We need the cap that closes the back of our smallest joint drive and protects its driver board. Measure from the flat rear face of the drive's end shield, along the drive's axis.

- The shield has a spigot 43.9 across and 1 high. Four M2 threads in the housing are reached through holes in the shield's rim, on a 50 mm circle at 45° to the plug side.
- The board is 43 across. Its rear face is at 5.2 mm, and its screw heads reach 7.2.
- Plugs enter on both faces of the board, on one side only, in a band 18 mm wide that starts 12 mm from the axis.
- The whole drive slides through a 57 mm bore, and the nearest outer shell begins at 10.6 mm.
- In some joints a light plastic shell is fixed to this cap, at two points on the same 50 mm circle, square to the plug side.

Indoor use. 480 a year.

The cap has to be round, shallow and able to hold threads, so I turn it as a cup from 6061 and mill the rest from behind. It is 56 mm across, like the drive, and 10 mm deep, which leaves 0.6 mm to the nearest shell. A 1.2 mm floor then clears the board's screw heads by 1.6 mm.

The 44 mm bore centres on the shield's spigot. That leaves a 6 mm wall, thick enough for everything that has to pass through it. Four reliefs sink the M2 heads, each onto an ear 3 mm thick. Two M2 threads for the shell run through the full 10 mm.

One window, 19 mm wide, opens both floor and wall from 11 mm off the axis outward, so plugs on either face of the board can be reached with the cap on. It stops 2 mm short of the mouth, which keeps the rim a closed ring. The finish is black anodising.

CAD program (FreeCAD, mm):

```python
"""Small rear cover. Its mouth, at z = -39, bears on the end shield's flat face, from which the brief measures toward -z. The plug side is -x."""

import FreeCAD as App
import Part
from FreeCAD import Vector

Z = Vector(0, 0, 1)
CLEARANCE = {2: 2.4, 2.5: 2.9, 3: 3.4, 4: 4.5, 5: 5.5, 6: 6.6}
SOCKET_HEAD = {2: 3.8, 2.5: 4.5, 3: 5.5, 4: 7, 5: 8.5, 6: 10}  # ISO 4762
LEAD_IN = 0.4
CHAMFER = 0.8

COVER_FLOOR, COVER_EAR = 1.2, 3
od, length = 56, 49
stator_od = 45
cover_screw = 2
rear_z = -40
cover_z = rear_z + 1
cover_r = (od + stator_od) / 4 - 0.25
cover_bore = stator_od - 1

r, inside, floor = od / 2, cover_bore / 2, COVER_FLOOR - length
relief = SOCKET_HEAD[cover_screw] + 0.7
window, start = 19, 11  # width, and where it begins from the axis

# A section through (r, z)
section = [
    (0, -length),
    (r - CHAMFER, -length),
    (r, -length + CHAMFER),
    (r, cover_z),
    (inside + LEAD_IN, cover_z),
    (inside, cover_z - LEAD_IN),
    (inside, floor),
    (0, floor),
]
points = [Vector(x, 0, z) for x, z in section]
cover = Part.Face(Part.makePolygon(points + points[:1])).revolve(Vector(0, 0, 0), Z, 360)

# Reliefs for the screw heads, open to the outside, and the screw holes through the ears
a = Vector(cover_r, -relief / 2, -length)
b = Vector(1.3 * cover_r, -relief / 2, -length)
c = Vector(1.3 * cover_r, relief / 2, -length)
e = Vector(cover_r, relief / 2, -length)
slot = Part.Wire([
    Part.makeLine(a, b),
    Part.makeLine(b, c),
    Part.makeLine(c, e),
    Part.Arc(e, Vector(cover_r - relief / 2, 0, -length), a).toShape(),
])
head = Part.Face(slot).extrude(Z * (cover_z - COVER_EAR + length))
hole = Part.makeCylinder(CLEARANCE[cover_screw] / 2, COVER_EAR, Vector(cover_r, 0, cover_z - COVER_EAR))
for angle in (45, 135, 225, 315):
    cover = cover.cut(head.rotated(Vector(0, 0, 0), Z, angle))
    cover = cover.cut(hole.rotated(Vector(0, 0, 0), Z, angle))

# Plug window
plug = Part.makeBox(r + 5 - start, window, rear_z - 1 + length, Vector(-r - 5, -window / 2, -length))
plug = plug.makeFillet(2.5, [edge for edge in plug.Edges if edge.BoundBox.ZLength > 1])
cover = cover.cut(plug)

# Two threads in the rear cover, for the shell that hides the module.
for y in (cover_r, -cover_r):
    cover = cover.cut(Part.makeCylinder(cover_screw / 2, length + cover_z, Vector(0, y, -length)))

result = cover
Part.show(result)
```
